Design the driving wheel of a toothed-belt stage in a small helicopter. The belt is an 8M type, 50 mm wide, with round teeth to ISO 13050 H8M. It drives a wheel of 63 teeth and must bring 6,300 rpm down to 3,000.

The wheel sits on a 25 mm shaft with a parallel key 8 mm wide and 45 mm long, round-ended, which stands 3 mm out of the shaft at mid-width. Two separate flange rings, 88 mm across, clamp its ends; their inner faces are 52 mm apart.

Torque is 65 N m, with peaks of 70. Fine ash gets into the belt, and every gram counts. One per aircraft makes 30 a year.

The ratio of 2.1 to 63 teeth fixes 30 teeth, with a pitch diameter of 76.4 mm and an outside diameter of 75.02 mm. The wheel is 52 mm wide, which fills the space between the flanges and leaves the belt 1 mm each side.

I turn it from 7075-T6, at about a third of the weight of steel, and cut the grooves on a mill. They are 3.6 mm deep with a 2.63 mm root radius, and the tooth tips are rounded to 1 mm to spare the belt. Hard anodising stands up to the ash, which would soon wear bare aluminium.

The keyway is broached through the full length, 8 mm wide, with 0.3 mm of room over the key. At 70 N m the key presses with 5,600 N on 3 x 37 mm, or 50 MPa, which 7075 bears easily. More than 17 mm of metal remains between keyway and groove roots.

The model, in build123d:

```python
"""Small pulley."""

from math import copysign, cos, pi, radians, sin
from build123d import *

X = Vector(1, 0, 0)
BOTH = (-1, 1)
EDGE = 0.5  # lead-in chamfer of bores, seats and shaft ends
KEYS = {"crown": (10, 8, 32, 5), "hub": (6, 6, 32, 3.5), "pulley": (8, 7, 45, 4), "sprag": (8, 5, 62, 3.1), "freewheel": (6, 6, 50, 2), "crank": (8, 7, 28, 4)}  # DIN 6885: width, height, length of the seat, its depth
BELT_PITCH = 8
SMALL_TEETH = 30
PULLEY_W = 52
GROOVE_R, GROOVE_DEPTH, GROOVE_FLANK, GROOVE_TIP_R, PITCH_LINE = 2.63, 3.6, 7, 1, 0.686  # ISO 13050 H8M, 28 to 89 teeth


def polar(radius, angle, z=0):
    return Vector(radius * cos(radians(angle)), radius * sin(radians(angle)), z)


def half_section(profile, edge=EDGE):
    """The sketch that is revolved about z, from corners (diameter, z). Square outside corners get a chamfer; a third number sets its size."""
    corners = [Vector(p[0] / 2, p[1]) for p in profile]
    turn = copysign(1, sum(a.cross(b).Z for a, b in zip(corners, corners[1:] + corners[:1])))
    points = []
    for k, here in enumerate(corners):
        back, on = corners[k - 1] - here, corners[(k + 1) % len(corners)] - here
        square = abs(back.dot(on)) < 1e-6 and on.cross(back).Z * turn > 0 and here.X > 0
        size = profile[k][2] if len(profile[k]) > 2 else edge * (square and min(back.length, on.length) >= 2.8 * edge)
        points += [here + back.normalized() * size, here + on.normalized() * size] if size else [here]
    with BuildSketch(Plane.XZ) as section:
        with BuildLine():
            Polyline(*points, close=True)
        make_face()
    return section.sketch


def block(xs, ys, zs, corner=0, mode=Mode.ADD):
    """A block between limits, with its upright corners rounded."""
    with BuildSketch(Plane.XY.offset(zs[0])) as plan:
        with Locations((sum(xs) / 2, sum(ys) / 2)):
            Rectangle(xs[1] - xs[0], ys[1] - ys[0])
        if corner:
            fillet(plan.vertices(), corner)
    extrude(plan.sketch, zs[1] - zs[0], mode=mode)


def keyway_reach(kind, bore):
    _, height, _, depth = KEYS[kind]
    return bore / 2 + height - depth + 0.3


def keyway(kind, bore, side=1):
    width = KEYS[kind][0]
    block(sorted((0, side * keyway_reach(kind, bore))), (-width / 2, width / 2), (-200, 200), mode=Mode.SUBTRACT)


def pulley_d(teeth):
    return round(teeth * BELT_PITCH / pi - 2 * PITCH_LINE, 2)


def groove_centre(teeth):
    return X * (pulley_d(teeth) / 2 - GROOVE_DEPTH + GROOVE_R)


def pulley_teeth(teeth):
    """Round-bottomed grooves that open toward the rim, between teeth with rounded tips."""
    feet = [polar(GROOVE_R, side * (90 + GROOVE_FLANK)) for side in BOTH]
    mouths = [foot + polar(GROOVE_DEPTH, side * GROOVE_FLANK) for foot, side in zip(feet, BOTH)]
    with BuildSketch(mode=Mode.PRIVATE) as groove:
        with BuildLine():
            ThreePointArc(feet[0], -X * GROOVE_R, feet[1])
            Polyline(feet[0], *mouths, feet[1])
        make_face()
    with BuildSketch(mode=Mode.PRIVATE) as section:
        Circle(pulley_d(teeth) / 2)
        with PolarLocations(groove_centre(teeth).X, teeth):
            add(groove.sketch, mode=Mode.SUBTRACT)
        fillet(section.vertices().group_by(SortBy.DISTANCE)[-1], GROOVE_TIP_R)
    return section.sketch


SMALL_PULLEY = [(25, -PULLEY_W / 2), (pulley_d(SMALL_TEETH), -PULLEY_W / 2), (pulley_d(SMALL_TEETH), PULLEY_W / 2), (25, PULLEY_W / 2)]

with BuildPart() as pulley:
    revolve(half_section(SMALL_PULLEY), Axis.Z)
    extrude(pulley_teeth(SMALL_TEETH), PULLEY_W, both=True, mode=Mode.INTERSECT)
    keyway("pulley", 25)

result = pulley.part
```
